Two diaphragm pumps and a flow meter hang under the flat deck of a crop-spraying drone, and one part must carry all three. Their backs lie in one upright plane across the machine. From its centreline and the deck's underside, the pumps sit 80 mm to each side, each with four M3 threads, 29 mm either side of its own middle, 63 and 121 mm down. The meter is central, with M3 threads 62 and 98 mm down, and its inlet, an 18 mm round body, faces back through the plane 42 mm down. A 12 mm suction hose rises behind, its near side 40 mm from the plane. Each pump weighs 0.39 kg and runs at 3,500 rpm; the meter weighs 0.07 kg. Spray will leak on it. The deck can be drilled to suit, and 120 are needed a year.

All three units bolt to one plane and hang from another at right angles, so a single bend does the job. I cut the blank flat from 3 mm 5052, which bends cleanly at a 3 mm inside radius, and anodise it against the spray. No tool is needed for 120 a year.

The flange runs backward 30 mm, which leaves 10 mm to the rising hose, and takes four M4 bolts spread over 200 mm under the deck. The web is a beam across the top with three fingers: 72 mm wide for each pump and 36 mm for the meter. Metal between the fingers would carry nothing. Each pump finger has a 32 x 64 mm window between its screws, which saves more weight.

A 22 mm hole lets the meter's 18 mm inlet through with 2 mm all round. The inner corners are rounded to 5 mm, because the pumps shake the fingers at 58 Hz.

The model, in CadQuery:

```python
"""Pump bracket, drawn where it sits in the drone: x runs across from the centreline, the nose points toward -y, and z is up.
The deck's underside is at z = 575, and the backs of the pumps and the meter are at y = -188."""

import cadquery as cq

SIDES = (1, -1)
CLEAR = {3: 3.4, 4: 4.5, 5: 5.5}  # clearance holes for metric screws
ARM_Z = 603
PLATE_T = 3
BLOCK_H = 50
DECK_FLOOR = ARM_Z - BLOCK_H / 2
DECK_UNDER = DECK_FLOOR - PLATE_T
SUCTION_D = 12
PUMP_X = 80
PUMP_Y = -220
PUMP_TOP = 520
PUMP_BACK = 32
PUMP_SCREWS = ((29, -8), (29, -66))
BRACKET_T, BRACKET_R, BRACKET_FLANGE, BRACKET_SCREWS_X, BRACKET_Y = 3, 3, 30, (-100, -30, 30, 100), PUMP_Y + PUMP_BACK
METER_Z, METER_SCREWS_Z, METER_INLET_Z = 495, (-18, 18), 38
BRACKET_HOLES = [(x, BRACKET_Y + BRACKET_FLANGE - 10) for x in BRACKET_SCREWS_X]

finger, low, beam = 2 * PUMP_SCREWS[0][0] + 14, PUMP_TOP + PUMP_SCREWS[1][1] - 8, DECK_UNDER - 24
half = PUMP_X + finger / 2


def bent_sheet():
    """The bent strip, at the full width of the bracket."""
    y, outer = BRACKET_Y, BRACKET_R + BRACKET_T
    return (
        cq.Workplane("YZ", origin=(-half, 0, 0))
        .moveTo(y, low)
        .lineTo(y, DECK_UNDER - outer)
        .tangentArcPoint((outer, outer))
        .lineTo(y + BRACKET_FLANGE, DECK_UNDER)
        .lineTo(y + BRACKET_FLANGE, DECK_UNDER - BRACKET_T)
        .lineTo(y + outer, DECK_UNDER - BRACKET_T)
        .tangentArcPoint((-BRACKET_R, -BRACKET_R))
        .lineTo(y + BRACKET_T, low)
        .close()
        .extrude(2 * half)
    )


def pump_web():
    depth = 250
    right = [
        (half, beam + 30),
        (half, low),
        (half - finger, low),
        (half - finger, beam),
        (18, beam),
        (18, METER_Z - 28),
    ]
    left = [(-x, z) for x, z in reversed(right)]
    windows = (
        cq.Workplane("XZ")
        .pushPoints([(s * PUMP_X, PUMP_TOP - 30) for s in SIDES])
        .rect(32, 64)
        .extrude(depth)
        .edges("|Y")
        .fillet(8)
    )
    screws = [(sx * PUMP_X + s * x, PUMP_TOP + z) for sx in SIDES for s in SIDES for x, z in PUMP_SCREWS]
    screws += [(0, METER_Z + z) for z in METER_SCREWS_Z]
    drills = cq.Workplane("XZ").pushPoints(screws).circle(CLEAR[3] / 2).extrude(depth)
    inlet = cq.Workplane("XZ").center(0, METER_Z + METER_INLET_Z).circle(SUCTION_D / 2 + 5).extrude(depth)  # for the meter's inlet
    return (
        cq.Workplane("XZ")
        .polyline(right + left)
        .close()
        .extrude(depth)
        .edges("|Y")
        .filter(lambda e: e.Center().z < beam + 1)
        .fillet(5)
        .cut(windows)
        .cut(drills)
        .cut(inlet)
    )


holes = (
    cq.Workplane("XY", origin=(0, 0, DECK_UNDER + 1))
    .pushPoints(BRACKET_HOLES)
    .circle(CLEAR[4] / 2)
    .extrude(-BRACKET_T - 2)
)

result = bent_sheet().intersect(pump_web()).cut(holes)
```
